Please design the hoop that edges each half of a round, two-leaf grill basket. Both halves use the same one, so we need 200,000 a year.

Measure from the hoop's centre, with x along the handle. Two 3.5 mm handle legs cross the hoop at y = ±14 and are welded to its flat side at both ends. Thin 1.6 mm wires are welded across it too; their ends lie on a 270 mm circle and must run at least 1.5 mm past the weld.

At y = ±36, opposite the hand, two loose links with a 10 mm opening surround both hoops, which lie face to face. The hoops must be able to part there by 4 mm or more. On thick soft food each link pulls with about 13 N, and on a firm lump with up to 41 N. The hoop sees flame, fat and washing-up, and lies on a 300 mm grate.

The links set the upper limit on the wire: two hoops in a 10 mm opening with 4 mm of play leave 3 mm each. I have drawn the full 3 mm, which gives just the 4 mm of play asked for.

The pull acts 22 mm beyond the nearest handle leg. At 13 N the stress is 13 × 22 / 2.65 mm³ = 108 MPa, well within hard-drawn C9D wire with a yield of 550 MPa. At 41 N it is 41 × 22 / 2.65 mm³ = 340 MPa, which holds too. A 2.5 mm wire would give 5 mm of play, but at 41 N it reaches 41 × 22 / 1.53 mm³ = 590 MPa. That is 7% over yield, so a firm lump beside a link would bend the hoop. The 3 mm wire uses 44% more steel. Two such hoops are also 1 mm thicker together than two of 2.5 mm, so I am asking the designer of the lock around the handles to open it 1 mm wider, from 12.3 to 13.3 mm.

The hoop is 269 mm outside. The thin wires then stand 0.5 mm proud of it and still run far enough past their welds.

It has one radius all round, so it can be rolled from coil, cut and butt welded. The joint goes where no leg, wire or link sits. Chrome over nickel follows once the leaf is welded.

CAD program (CadQuery, mm):

```python
"""Rim."""

import cadquery as cq

RIM_D = 269
RIM_WIRE = 3  # two hoops leave 4 of play in the links
RIM_R = (RIM_D - RIM_WIRE) / 2

result = (
    cq.Workplane("XZ")
    .center(RIM_R, 0)
    .circle(RIM_WIRE / 2)
    .revolve(360, (-RIM_R, 0, 0), (-RIM_R, 1, 0))
)
```
